A short shaft swings one side of a bag gripper through 60°. In its middle it carries a crank, fixed by a 10 mm cross pin, which an air cylinder turns with up to 3.0 kN at 50 mm. It runs in two plain bushes of 25 bore that reach from 25 to 50 mm either side of the middle. Outside them sits a lever at each end, 19 thick, with its inner face 52 from the middle and a 17 mm square hole whose sides are parallel and square to the cross pin; a washer and an M8 screw hold it on. Dusty air, and 600 shafts a year.

Torque is 3,000 x 0.05 = 150 N m, normally shared by both levers. If one jams, its square carries everything: 150,000/(0.208 x 17³) = 147 MPa in shear, somewhat more because of the screw's hole. 42CrMo4 takes that with room to spare, and gives the bushes a good running surface.

I turn the shaft to 24.94, and mill squares of 16.96 on the ends. Their corners measure 24 across, so they come whole out of the round. Each square starts at 52 and leaves a shoulder for the lever to seat on.

The shaft is 140 long. Its ends therefore stop 1 mm short of the levers' outer faces, and the washer clamps the lever instead of the shaft. M8 threads run 19 deep into both ends. The cross hole is reamed right through at the middle, where the pin sees 150/0.025 = 6 kN on each side.

CAD program (build123d, mm):

```python
"""Jaw shaft."""

import math
from typing import NamedTuple
from build123d import *

FIT = 0.02
PITCH = {3: 0.5, 4: 0.7, 5: 0.8, 6: 1, 8: 1.25, 10: 1.5, 12: 1.75, 16: 2, 20: 2.5, 24: 3}
UP, DOWN, RIGHT, LEFT, REAR, FRONT = (Vector(v) for v in ((0, 0, 1), (0, 0, -1), (1, 0, 0), (-1, 0, 0), (0, 1, 0), (0, -1, 0)))


class Cut(NamedTuple):
    """Like round features: their mouths, the way into the metal, and their sizes."""

    kind: str
    at: list
    way: Vector
    d: float
    depth: float
    cored: float = 0  # opening that is there before the cut
    spigot: float = 0  # pilot that a facing cut leaves standing
    thread: float = 0  # length of full thread
    pitch: float = 0
    lead: float = 0  # chamfer at the mouth


def reamed(at, way, d, depth):
    return Cut("ream", at, way, d, depth, lead=0.4)


def tapped(at, way, d, thread, depth=0, pitch=0):
    """A blind thread is drilled three pitches deeper; a through thread has depth = thread."""
    pitch = pitch or PITCH[d]
    return Cut("tap", at, way, d, depth or thread + 3 * pitch, thread=thread, pitch=pitch)


def machine(cuts):
    """Takes round features out of the part that is being built."""
    tools = []
    for cut in cuts:
        r = cut.d / 2
        side = [(r + cut.lead, 0), (r, cut.lead), (r, cut.depth)] if cut.lead else [(r, 0), (r, cut.depth)]
        if 0 < cut.thread < cut.depth:
            core = round(cut.d - cut.pitch, 1) / 2
            side = [(r, 0), (r, cut.thread), (core, cut.thread), (core, cut.depth)]
        outline = Wire.make_polygon([(x, 0, z) for x, z in [(cut.spigot / 2, 0), *side, (cut.spigot / 2, cut.depth)]])
        tool = Solid.revolve(Face(outline), 360, Axis.Z)
        tools += [tool.moved(Plane(p, z_dir=cut.way).location) for p in cut.at]
    add(tools, mode=Mode.SUBTRACT)


def belt(wheels, inset=0):
    """The face inside a belt that runs anticlockwise round wheels (x, y, r); r < 0 is a hollow, 0 a corner."""
    wheels = [(Vector(x, y), r - inset if r else 0) for x, y, r in wheels]
    spans = []
    for (a, ra), (b, rb) in zip(wheels, wheels[1:] + wheels[:1]):
        out = (b - a).normalized().rotate(Axis.Z, -math.degrees(math.acos((ra - rb) / (b - a).length)))
        spans.append((a + out * ra, b + out * rb, rb))
    edges = []
    for (a, b, r), (c, _, _) in zip(spans, spans[1:] + spans[:1]):
        edges += [Edge.make_line(a, b)] + ([Edge.make_tangent_arc(b, b - a, c)] if r else [])
    return Face(Wire(edges))


def half_section(profile):
    """The face of a turned outline (r, z)."""
    return Face(Wire.make_polygon([(r, 0, z) for r, z in profile]))


def disc(d, x=0, y=0):
    return Face(Wire.make_circle(d / 2, Plane((x, y, 0))))


def oblong(x0, x1, y0, y1, r):
    return belt([(x0 + r, y0 + r, r), (x1 - r, y0 + r, r), (x1 - r, y1 - r, r), (x0 + r, y1 - r, r)])


SQUARE = 17
LEVER_PLANE = 52
JAW_SHAFT_END = LEVER_PLANE + 18
JAW_SHAFT = [(0, -JAW_SHAFT_END), (11.5, -JAW_SHAFT_END), (12.47, 1 - JAW_SHAFT_END), (12.47, JAW_SHAFT_END - 1), (11.5, JAW_SHAFT_END), (0, JAW_SHAFT_END)]
JAW_SHAFT_CUTS = [tapped([(0, 0, JAW_SHAFT_END)], DOWN, 8, 19), tapped([(0, 0, -JAW_SHAFT_END)], UP, 8, 19), reamed([(12.5, 0, 0)], LEFT, 10, 25)]

with BuildPart() as shaft:
    revolve(half_section(JAW_SHAFT), Axis.Z)
    for side in (-1, 1):
        extrude(Pos(0, 0, side * LEVER_PLANE) * (disc(30) - oblong(*[-SQUARE / 2 + FIT, SQUARE / 2 - FIT] * 2, 0)), side * 20, mode=Mode.SUBTRACT)
    machine(JAW_SHAFT_CUTS)

result = shaft.part
```
